This part carries a screw's motion past a motor to a tip-stripping sleeve, and keeps the screw from turning. From the front face of the yoke that drives it, a 3 mm seat goes 4.8 mm back, then narrows to 2.8 mm and ends at 5.3 mm on a floor with a 1.5 mm hole; ahead, with the drive at zero, two 4 mm long bushes of 3.05 mm bore start at 47.9 and 80.9 mm, and the sleeve's pad is at 115.4 mm. The drive runs from 17.6 mm behind zero to 2.4 mm ahead and meets the pad under load from 3 mm behind zero. It pushes with 30 N, the yoke's tilt bends it with an estimated 250 N mm, the screw's 60 N mm of torque acts 22 mm away, and the yearly number is 800.

The length follows from the two ends: 5.3 + 115.4 = 120.7 mm. Its longest free span under load is 50.9 mm, from yoke to rear bush. A 2.96 mm steel rod buckles there at about 2,800 N, so bending decides: 250 / 2.55 mm³ = 98 MPa from the yoke's tilt and 54 MPa from the torque's 2.7 N at 50.9 mm, which stainless 303 carries.

I use stainless 303 bar, cut to length, given a lead-in at each end, ground centreless and blackened. The running size leaves 0.09 mm in the bushes. The last 5.3 mm at the yoke is ground to 3.03 mm, a 0.03 mm press, and rests on the seat's floor, so the thrust doesn't depend on the press.

That end's 1 mm taper starts it straight and clears the seat's narrow end. The other has a 0.3 mm chamfer to enter the bushes, which it passes first.

CAD program (CadQuery, mm):

```python
"""Push rod. z runs forward from its pressed end, which lies 5.3 mm behind the yoke's front face.

The y values place its neighbours along the same way, from the motor's front face.
"""

import cadquery as cq

sleeve_back = 3
body_length = 63
lead_in = 0.3
nozzle_collar_length = 5
sleeve_y = body_length + nozzle_collar_length + sleeve_back
gusset_back = 2
yoke_y = -46.4
yoke_thick = 6.35
push_rod_d, push_rod_press, push_rod_nose = 2.96, 0.03, (0.35, 1)  # the pressed end is plain; its lead-in: depth, length
rod_seat = ((3, 4.8), (2.8, 5.3), (1.5, yoke_thick))  # the rod pushes on the floor; the hole behind it takes a drift
push_rod_y = yoke_y - rod_seat[1][1]
push_rod_length = sleeve_y - gusset_back - push_rod_y

r, seat_r, seated = push_rod_d / 2, (rod_seat[0][0] + push_rod_press) / 2, rod_seat[1][1]
result = (
    cq.Workplane("XZ")
    .polyline([(0, 0), (seat_r - push_rod_nose[0], 0), (seat_r, push_rod_nose[1]), (seat_r, seated), (r, seated),
               (r, push_rod_length - lead_in), (r - lead_in, push_rod_length), (0, push_rod_length)])
    .close()
    .revolve(360, (0, 0), (0, 1))
)
```
